- Covers the open side of a wound motor coil and keeps it apart from the next coil, which may belong to another phase.
- Datum: stator axis, tooth along x. The coil's open side follows the plane 15° from the centreline. The next coil wears the same cover, and 0.06 mm of play is wanted between the two.
- A film liner, 0.125 mm thick and adhesive on its outer face, is already in the slot. Its yoke leg has its inner face at x 15.58 and ends 3.7 mm off the centreline. Its lip lies over the coil from x 11.1 to 12.4.
- The cover must overlap both by at least 1 mm.
- The steel stack is 37.8 mm long, with plastic end caps beyond it.
- 200 V class supply, about 112 °C, potted in epoxy afterwards.
- Needed: 1.2 million a year.

The coil has to be wound before it can be covered, so this piece is a flap: fixed at the yoke first, folded shut last. Polyester film of 0.125 mm does both, die cut flat with one fold along its foot. Only the foot carries adhesive, on its face toward the yoke. On the flap that same face looks at the next coil, and adhesive there would catch as the wound teeth are slid together with 0.06 mm of play. The flap is held shut by the adhesive on the liner's lip.

The foot starts 2.2 mm off the centreline and sticks to the liner's yoke leg over about 1.5 mm. The flap then runs along the coil's open side to x 11.35, which laps the liner's lip by about 1 mm. Liner and flap thus form a closed sleeve.

Since each coil brings its own flap, two layers, 0.25 mm in all, stand between phases, while one layer stands toward the iron. At 40.8 mm the flap is 1.5 mm longer than the stack at each end, so the sleeve stays closed until the coil has reached the plastic end caps.

CAD program (build123d, mm):

```python
"""Phase separator. Its foot is stuck inside the liner's outer leg. It is folded over the wound coil onto the liner's lip, and so closes the sleeve."""

import math
from build123d import *

TEETH = 12
SHEETS = 108
SHEET_T = 0.35
TOOTH_W = 3.2
SLOT_FROM = 11.1
SLOT_TO = 15.7
SLOT_R = 0.25
LINER_T, LINER_CUFF, SLOT_PLAY = 0.125, 1.5, 0.06  # 6 kV film; the play lies between two wrapped coils
SEPARATOR_FOOT = 2.2
STACK_L = SHEETS * SHEET_T


def tan(degrees):
    return math.tan(math.radians(degrees))


def slot_side(x, inset=0):
    """A point on the flank of a wrapped coil, or so far inside it."""
    return x, x * tan(180 / TEETH) - (SLOT_PLAY / 2 + inset) / math.cos(math.pi / TEETH)


def slot_outline(inset=0, side=0, yoke=0):
    """Half a slot, beside the tooth, or a line so far inside it; side and yoke move those two edges further in."""
    inner, outer, flank = SLOT_FROM + inset, SLOT_TO - inset - yoke, TOOTH_W / 2 + inset
    with BuildSketch() as slot:
        Polygon((inner, flank), (outer, flank), slot_side(outer, inset + side), slot_side(inner, inset + side), align=None)
        fillet(slot.vertices(), SLOT_R - inset)
    return slot.sketch


with BuildPart() as separator:
    with BuildSketch():
        add(slot_outline(yoke=LINER_T))
        add(slot_outline(LINER_T, yoke=LINER_T), mode=Mode.SUBTRACT)
        with Locations((SLOT_FROM + SLOT_R, SEPARATOR_FOOT)):
            Rectangle(SLOT_TO, SLOT_TO, align=Align.MIN, mode=Mode.INTERSECT)
    extrude(amount=STACK_L / 2 + LINER_CUFF, both=True)

result = separator.part
```
